- Sliding contact between a round pin and the socket round it: 150 A steady, 4 kA for 0.1 s.
- Pin: 8 mm ±0.01, silver plated, with a 7.8 plastic cap in front.
- Socket, measured from its open end: bore 8.9 on a land 1.5 wide at each end, 9.15 between them, 12.8 deep. A guard closes the open end after fitting.
- The pin's metal is full size only down to 7.5 from that end, with the plug pulled to the end of its play.
- Friction on the pin: 60 N at most.
- The pin also turns inside it when the cable swings.
- Temperature up to 125 °C before a fault.
- Quantity: 100,000 a year.

Many contacts in parallel share the current, and each must stay springy when hot. I stamp a ladder from hardened beryllium copper strip, 0.3 thick, roll it and silver plate it.

Twelve strips, 1.75 wide and 10 long, join two bands. Each has an embossed contact in its middle, on a 7.8 circle, so the pin spreads it 0.1. That gives about 10 N a strip at 500 MPa, below the 750 at which this alloy yields. With a friction of 0.3 the pin meets 12 x 10 x 0.3 = 36 N.

Current leaves each strip at both ends, through 12.6 mm² in all. The fault warms that by about 95 K.

The bands are 1.2 wide, 8.92 across and split by 0.4, so they close a little and press on the lands. The cage is 12.4 long. Even at the bottom of its 0.4 play, the contacts sit about 7 from the open end, on full-size metal.

The model, in build123d:

```python
"""Crown spring."""

from math import pi, sin, tan
from build123d import *

socket_bore = 8.9
crown_d, crown_l, crown_t, crown_band, crown_gap = socket_bore + 0.02, 12.4, 0.3, 1.2, 0.4
strips, strip_w, facet_w, contact_d, waist_d = 12, 1.75, 1.8, 0.8, 7.8  # the pin spreads each strip 0.1, at 10 N
corner_r = crown_d / 2 - facet_w / 2 / sin(pi / strips)
facet_r = corner_r + facet_w / 2 / tan(pi / strips)
contact_h = facet_r - crown_t - waist_d / 2

turn = 180 / strips
with BuildPart() as strip:
    with Locations((facet_r - crown_t / 2, 0, crown_l / 2)):
        Box(crown_t, strip_w, crown_l - 2 * crown_band)
    for wall, mode in ((crown_t, Mode.ADD), (0, Mode.SUBTRACT)):
        with Locations(Pos(facet_r - wall - contact_h / 2, 0, crown_l / 2) * Rot(0, 90, 0)):
            Cone(contact_d / 2, contact_d / 2 + contact_h, contact_h, mode=mode)
with BuildPart() as crown:
    with BuildSketch(Plane.XY, Plane.XY.offset(crown_l - crown_band)):
        for wall, mode in ((0, Mode.ADD), (crown_t, Mode.SUBTRACT)):
            with BuildSketch(mode=mode) as side:
                RegularPolygon(facet_r - wall, strips, major_radius=False, rotation=turn)
                fillet(side.vertices(), corner_r - wall)
        with PolarLocations(facet_r, 1, 180 - turn):
            Rectangle(2, crown_gap, mode=Mode.SUBTRACT)
    extrude(amount=crown_band)
    with PolarLocations(0, strips):
        add(strip.part)

result = crown.part
```
